A small servo sits inside a closed cover, behind a steel plate with slots, and must be clamped and shifted from the pulley's side only. Its flange is 40 mm square and 5 mm thick, with a 30 mm spigot 2.5 mm high and plain 4.5 mm holes on a 46 mm circle, on the diagonals; the slots, 4.5 mm wide, lie 25 mm fore and aft and 17 mm above and below the motor's axis, and the cover leaves 22 mm above and below it. The part goes between flange and slotted plate, passes the motor's 23 mm pulley and holds against a belt pull of 95 N at 18 mm from the flange; one is needed for each of 2,000 slides a year.

The motor's flange has plain holes, and nuts behind it could not be held once the motor is in its cover. So this plate brings the threads: the motor is screwed to it beforehand, and the lock screws then reach it through the slots.

It is cut by laser from 5 mm mild steel, tapped and zinc-plated. The outline of 60 x 42 mm surrounds the lock threads and leaves 1 mm to the cover above and below.

Eight M4 threads go right through, four on the motor's circle and four at the slots. The 5 mm thickness gives screws from either side about six turns, with their tips still inside the plate, so it can slide. It also swallows the 2.5 mm spigot.

The central hole is 30.4 mm. It lets the pulley pass and needs no close fit, since the belt's tension sets the motor's final place.

The model, in CadQuery:

```python
"""Motor plate."""

import math
import cadquery as cq

MOTOR_PLATE, MOTOR_PLATE_T, MOTOR_LOCK = (60, 42), 5, (25, 17)  # the lock screws stand outside the short belt
SPIGOT_D = 30
MOTOR_PCD = 46
SIDES = (-1, 1)


def four(a, b):
    return [(i * a, j * b) for i in SIDES for j in SIDES]


MOTOR_SCREWS = four(MOTOR_PCD / 2 / math.sqrt(2), MOTOR_PCD / 2 / math.sqrt(2))


plate = (
    cq.Workplane("XY")
    .box(*MOTOR_PLATE, MOTOR_PLATE_T, centered=(True, True, False))
    .edges("|Z")
    .fillet(3)
    .faces(">Z")
    .workplane(origin=(0, 0, MOTOR_PLATE_T))
    .hole(SPIGOT_D + 0.4)  # 40 mm servo flange: 30 spigot, M4 on a 46 circle
    .pushPoints(MOTOR_SCREWS + four(*MOTOR_LOCK))
    .hole(4)
)

result = plate
```
